In a paint atomizer's valve body, rinse water at 6 bar comes up a 5 mm drilled way and goes on to the bell. This insert should be the tightest point of that branch, so that the rest of the rinse goes to the paint way. Downstream are a 1.6 mm hole and then four 1 mm holes side by side.

Zero is the floor of the recess for a rubber seal. The 5 mm way, in acetal, opens there through a counterbore 5.7 mm wide and 1 mm deep. The seal lies on top, squeezed from 2 mm to 1.55 mm under a steel flange, and its 2.5 mm hole must stay in line with the way. The way is over 60 mm deep, so length is free below. The insert sees water, cleaner and traces of paint. One per atomizer, 300 a year.

A 1.3 mm bore has an area of 1.3 mm², against 2.0 mm² for the next hole and 3.1 mm² for the four together, so this piece sets the flow. I turn it from acetal, the same material as the body, so that both swell alike and the fit holds.

The stem is 5.08 mm across and presses into the 5 mm way. A head 5.6 mm wide and 1 mm thick fills the counterbore and ends level with the recess floor. The seal then covers it, so the 6 bar behind the insert cannot drive it out.

A nose 2.4 mm across stands 1.2 mm into the seal's 2.5 mm hole and keeps it in line. It stays below the squeezed seal's 1.55 mm and so never touches the steel flange. The whole piece is 13.2 mm long.

The model, in FreeCAD:

```python
"""Pipette."""

import FreeCAD as App
import Part
from FreeCAD import Vector

PLASTIC_PRESS = 0.08
EDGE = 0.3
RINSE_WAY_D = 5
PIPETTE_BORE, PIPETTE_L, PIPETTE_HEAD_D, PIPETTE_HEAD_L, PIPETTE_NOSE_D, PIPETTE_NOSE_L = 1.3, 12, 5.6, 1, 2.4, 1.2

PIPETTE_R = (RINSE_WAY_D + PLASTIC_PRESS) / 2

body = Part.makeCylinder(PIPETTE_R, PIPETTE_L - PIPETTE_HEAD_L, Vector(0, 0, -PIPETTE_L))
body = body.makeChamfer(EDGE, [e for e in body.Edges if abs(e.CenterOfMass.z + PIPETTE_L) < 0.01])

# its head is shut in under the flat seal, and its nose keeps the seal's hole in place
head = Part.makeCylinder(PIPETTE_HEAD_D / 2, PIPETTE_HEAD_L, Vector(0, 0, -PIPETTE_HEAD_L))
nose = Part.makeCylinder(PIPETTE_NOSE_D / 2, PIPETTE_NOSE_L)
bore = Part.makeCylinder(PIPETTE_BORE / 2, PIPETTE_L + PIPETTE_NOSE_L + 2, Vector(0, 0, -PIPETTE_L - 1))

pipette = body.multiFuse([head, nose]).cut(bore).removeSplitter()

result = pipette
Part.show(result)
```
